The tilting camera of a small drone needs a cover that holds it down and carries the fuselage's outline, 30 wide and 38 high, forward from y -6 (mm; y aft from the rotors' middle, z up from the ground). The camera head is 17.2 wide, 19 over its side bosses, and turns 90° on two 3 mm trunnions that reach x ±11.7 at y -37, z 25.4, in frame seats open at the top; a loose grille behind it, 22.2 wide at y -27.2, reaches z 36.85 and must be kept down. The top shell ends at z 30 along the flanks, and has a lip under the cover's rear edge that reaches forward to y -7.5 with its top at z 36.95; the frame ends at z 24 round the nose, 1.4 screws come up at (±10.8, -17.3) through a floor whose top is at z 19.05, and the 56 g aircraft, built 200,000 times a year, gets dropped from 1 m.

This cover closes the trunnion seats, so its cheeks must keep their place. I mould it in ABS, stiffer than polypropylene, with 0.9 mm walls.

The camera's opening is 19.4 mm wide at z 24, which leaves about 0.2 mm beside each side boss. It widens upward by 1.8° a side and its rear edge rakes 3°, so the steel that forms it can draw straight up. Its outer edge is rounded 0.3 mm. Behind the opening, the roof passes just over the grille and keeps it down.

Two slots, 3.2 mm wide and open at the bottom, drop over the 3 mm trunnions. With the frame's seats they make plain bearings with 0.2 mm of play, and the head goes in before the cover without being sprung apart.

Two bosses, 3 mm across at the foot, reach down to the floor at z 19.05 for the screws. They are the only fixings. Their feet land on the floor, and leave 0.05 mm open at the seams below the cover. The camera pushes up 19.7 mm ahead of the screws, so the rear ends of the cover's flanks, 11 mm behind them, must then close that 0.05 mm and bear on the top shell's edges, and the two screws together carry 2.8 times the push. The top shell's lip, 0.15 mm below the roof, only helps if the flanks give.

The part in build123d (millimetres):

```python
"""Nose cover."""

import functools
import math
from build123d import *

WALL = 0.9  # nose cover and ribs
FRAME_WALL = 0.75  # frame, upper shell and belly are polypropylene, for its weight and for knocks, and so shrink alike
DRAFT = 0.7
GAP = 0.1  # between mouldings that only lie side by side
SEAM_Z = 24
FLOOR_Z = 18.3
FLOOR_TOP = FLOOR_Z + FRAME_WALL
ROOT_Y = 46.7
HOOD = [(-40, 15, -50.9, 19, 11.5, 0.3, 14.5, 1.9, 14.9),
        (-39.5, 16, -50.7, 24.5, 11.5, 0.3, 14.5, 2.1, 14.9),
        (-38.5, 16.6, -49.3, 30, 11.6, 0.5, 14.5, 2.6, 14.9),
        (-37, 17, -45.5, 33.8, 11.7, 0.7, 14.6, 3.2, 14.9),
        (-34, 17, -39, 35.7, 11.8, 1, 14.7, 3.9, 15),
        (-28, 17, -30, 36.5, 11.9, 1.3, 14.8, 4.5, 15),
        (-18, 17, -18, 36.8, 11.9, 1.3, 14.9, 5, 15.1),
        (-6, 17, -6, 36.7, 11.9, 1.3, 14.9, 5, 15.1),
        (8, 17, 8, 36.4, 11.5, 1.2, 14.8, 5.5, 15.1),
        (22, 17, 22, 35.7, 10.6, 1.1, 14.5, 6, 15),
        (36, 17, 36, 33.9, 9.5, 1, 13.9, 6, 14.7),
        (50, 17, 50, 30.6, 8.3, 1, 13, 5.5, 14.2)]
COVER_Y = -6
COVER_Z = 30
SPINE_Z = 38
BAY_X, BAY_Y, BAY_LEAN, BAY_RAKE = 9.7, -29.8, 1.8, 3  # the camera's opening between the cheeks
BAY_EDGE_R = 0.3
SCREW_L = 5
PILOT_D = 1.1
BOSS_D = 2.9
NOSE_SCREWS = [(side * 10.8, -17.3) for side in (1, -1)]
PIVOT_Y = -37
PIVOT_Z = 25.4
TRUNNION_D = 3
TRUNNION_X = 11.7
TRUNNION_PLAY = 0.2


def tan(degrees):
    return math.tan(math.radians(degrees))


def level(z):
    return Plane.XY.offset(z)


def block(x, y, z, draft=0):
    """A block between two values on each axis. With draft it narrows from z[0] toward z[1]."""
    with BuildPart() as part:
        with BuildSketch(level(z[0])):
            with Locations((sum(x) / 2, sum(y) / 2)):
                Rectangle(abs(x[1] - x[0]), abs(y[1] - y[0]))
        extrude(amount=z[1] - z[0], taper=draft)
    return part.part


def post(d, z0, z1, draft=DRAFT):
    """A round post or core pin, d across at its tip z1, that thickens toward its root z0."""
    with BuildPart() as part:
        with BuildSketch(level(z0)):
            Circle(d / 2 + abs(z1 - z0) * tan(draft))
        extrude(amount=z1 - z0, taper=draft)
    return part.part


def pilot_hole(foot, way=1):
    """For a screw that enters at the height foot and points up (1) or down (-1)."""
    return post(PILOT_D - 0.06, foot, foot + way * SCREW_L)


def prism(plane, points, half_width):
    """A polygon on the plane, drawn out to both sides."""
    with BuildPart() as part:
        with BuildSketch(plane):
            with BuildLine():
                Polyline(*points, close=True)
            make_face()
        extrude(amount=half_width, both=True)
    return part.part


@functools.cache
def hood(inset=0):
    """The upper fuselage: a crowned spine and two shoulders, which fan round the nose."""
    with BuildPart() as part:
        for foot_y, foot_z, y, z, spine, crown, knee, drop, foot in HOOD:
            height = math.hypot(y - foot_y, z - foot_z)
            crease = (spine - 0.55 * inset, height - inset)
            bend = (knee - inset, height - drop - 0.3 * inset)
            with BuildSketch(Plane((0, foot_y, foot_z), x_dir=(1, 0, 0), z_dir=(0, foot_z - z, y - foot_y))):
                with BuildLine():
                    for side in (1, -1):
                        Bezier((side * (foot - inset), 0), *[(side * bend[0], bend[1])] * 2, (side * crease[0], crease[1]))
                    ThreePointArc(crease, (0, height + crown - inset), (-crease[0], crease[1]))
                    Line((foot - inset, 0), (inset - foot, 0))
                make_face()
        loft()
    return part.part


def cover_zone(gap=0, half_width=15.6):
    """All that lies on the nose cover's side of its seam."""
    front, rear = -ROOT_Y - gap, COVER_Y - gap
    return prism(Plane.YZ, [(-60, SEAM_Z + gap), (front - 0.05, SEAM_Z + gap), (front + 0.5, COVER_Z + gap),
                            (rear - 0.3, COVER_Z + gap), (rear + 0.4, 41), (-60, 41)], half_width)


def camera_bay(grow=0):
    """The opening between the cheeks, a little wider and longer at the top."""
    with BuildPart() as part:
        for z in (SEAM_Z - 10, SPINE_Z + 4):
            with BuildSketch(level(z)):
                with Locations((0, BAY_Y + (z - SPINE_Z) * tan(BAY_RAKE))):
                    Rectangle(2 * (BAY_X + grow + (z - SEAM_Z) * tan(BAY_LEAN)), 28, align=(Align.CENTER, Align.MAX))
        loft()
    return part.part


def trunnion_slot(way, lean=0):
    """A seat for both trunnions that opens upward (1) or downward (-1), leaning forward by so many degrees."""
    with BuildPart() as part:
        with BuildSketch(Plane.YZ):
            with Locations(Location((PIVOT_Y, PIVOT_Z), 90 * way + lean)):
                with Locations((2, 0)):
                    SlotCenterToCenter(4, TRUNNION_D + TRUNNION_PLAY)
        extrude(amount=TRUNNION_X + 0.4, both=True)
    return part.part


@functools.cache
def make_nose_cover():
    with BuildPart() as room:
        add(hood(WALL))
        add(camera_bay(WALL), mode=Mode.SUBTRACT)
        with Locations(*NOSE_SCREWS):
            add(post(BOSS_D, 39, 14), mode=Mode.SUBTRACT)
    with BuildPart() as cover:
        add(hood())
        add(room.part, mode=Mode.SUBTRACT)
        with BuildPart(mode=Mode.INTERSECT):
            add(cover_zone(GAP / 2))
            add(block((-BAY_X - WALL - 0.3, BAY_X + WALL + 0.3), (-ROOT_Y - 1, BAY_Y + 1), (SEAM_Z + GAP / 2, COVER_Z + 1)))
            add(block((-13, 13), (BAY_Y + 5, COVER_Y - 5), (FLOOR_TOP, COVER_Z + 1)))
        add(camera_bay(), mode=Mode.SUBTRACT)
        skins = hood().shell(), camera_bay().shell()
        fillet([e for e in cover.edges() if all(skin.distance_to(e @ 0.5) < 0.01 for skin in skins)], BAY_EDGE_R)
        add(trunnion_slot(-1), mode=Mode.SUBTRACT)
        with Locations(*NOSE_SCREWS):
            add(pilot_hole(FLOOR_TOP), mode=Mode.SUBTRACT)
    return cover.part


result = make_nose_cover()
```
